A small brushed motor drives a servo's gear train through this pinion at up to 17,000 rpm and 7.2 mN·m. The motor's shaft is 1.5 mm in diameter and ends 4.4 mm above its front face, where a pilot takes up the first 1.2 mm. The pinion meets a 48-tooth acetal wheel (module 0.3, 20°, profile shift -0.35) 9.0 mm away, whose teeth stand 2.5 to 3.7 mm above the motor's face, and reduces the speed 4 to 1. It is fitted first and then passes with the motor through a hole that narrows to 4.9 mm, under a roof 4.8 mm above the face. Each servo has one, and 30,000 servos are made a year.

Four to one against 48 teeth means 12. With a profile shift of +0.35 the tip diameter is 4.41 mm, so the pinion goes through the hole with about 0.25 mm all round.

The tooth force is just 7.2 / 1.8 = 4 N, and the mating teeth are plastic, so hardened steel isn't needed. Brass hobs to a smooth flank, which is what spares acetal at this speed.

The bore is reamed to 1.48 mm for a press fit on the shaft. I make the pinion 2.4 mm long, twice the face of the wheel: the extra length is grip on the shaft, and it covers the wheel's teeth on both sides when that gear floats endways. Its top then lies level with the shaft's end. Both mouths of the bore are chamfered to start the press straight, and the teeth are hobbed on the bore.

The model, in FreeCAD:

```python
"""Motor pinion. Origin: the middle of its lower end, 2 mm above the motor's front face; Z points away from the motor."""

import math
import FreeCAD as App
import Part
from FreeCAD import Vector

BREAK = 0.1
MOTOR_PINION = (0.3, 12, 0.35, 0.02)
PRESSURE_ANGLE = 20
BORE_SINK = 0.15
MOTOR_PINION_LONG = 2.4
MOTOR_PINION_BORE = 1.48


def tan(degrees):
    return math.tan(math.radians(degrees))


def turned(points):
    """A half section through the Z axis, from (radius, height) points."""
    corners = [Vector(r, 0, z) for r, z in points]
    return Part.Face(Part.makePolygon(corners + corners[:1]))


def tip_d(gear):
    module, count, shift, _ = gear
    return module * (count + 2 + 2 * shift)


def tooth_gaps(gear, z):
    """The gaps between the involute teeth of a gear; a tooth stands on +X."""
    module, count, shift, thinning = gear
    pitch, tip, step = module * count / 2, tip_d(gear) / 2, 2 * math.pi / count
    base, root = pitch * math.cos(math.radians(PRESSURE_ANGLE)), tip - 2.25 * module
    start, end = max(base, root + 0.4 * module), tip + 0.05 * module

    def involute(r):
        a = math.acos(min(base / r, 1))
        return math.tan(a) - a

    def flank(r, side):
        half_tooth = (module * (math.pi / 2 + 2 * shift * tan(PRESSURE_ANGLE)) - thinning) / (2 * pitch) + involute(pitch) - involute(r)
        a = side * (step / 2 - half_tooth)
        return Vector(r * math.cos(a), r * math.sin(a), z)

    def spline(side):
        curve = Part.BSplineCurve()
        curve.interpolate([flank(start + (end - start) * f, side) for f in (0, 0.15, 0.4, 0.7, 1)])
        return curve.toShape()

    outside = Vector(tip + module, 0, z)
    gap = Part.Face(Part.Wire([
        spline(-1),
        Part.makeLine(flank(end, -1), outside),
        Part.makeLine(outside, flank(end, 1)),
        spline(1),
        Part.Arc(flank(start, 1), Vector(root, 0, z), flank(start, -1)).toShape(),
    ]))
    return [gap.rotated(Vector(0, 0, 0), Vector(0, 0, 1), (i + 0.5) * 360 / count) for i in range(count)]


def cut_gear(section, gear, low, high):
    """A turned blank, with teeth from one height to another."""
    blank = turned(section).revolve(Vector(0, 0, 0), Vector(0, 0, 1), 360)
    # The blank's seam lies in a gap, so that it splits no tooth
    blank = blank.rotated(Vector(0, 0, 0), Vector(0, 0, 1), 180 / gear[1])
    return blank.cut([gap.extrude(Vector(0, 0, high - low)) for gap in tooth_gaps(gear, low)])


def sunk_bore(d, long, sink=BORE_SINK):
    """The inner side of a half section, from the top down: a bore with a lead-in at both mouths."""
    return [(d / 2 + sink, long), (d / 2, long - sink), (d / 2, sink), (d / 2 + sink, 0)]


tip = tip_d(MOTOR_PINION) / 2
section = [(tip, 0), (tip, MOTOR_PINION_LONG - 2 * BREAK), (tip - 2 * BREAK, MOTOR_PINION_LONG), *sunk_bore(MOTOR_PINION_BORE, MOTOR_PINION_LONG)]

result = cut_gear(section, MOTOR_PINION, 0, MOTOR_PINION_LONG)
Part.show(result)
```
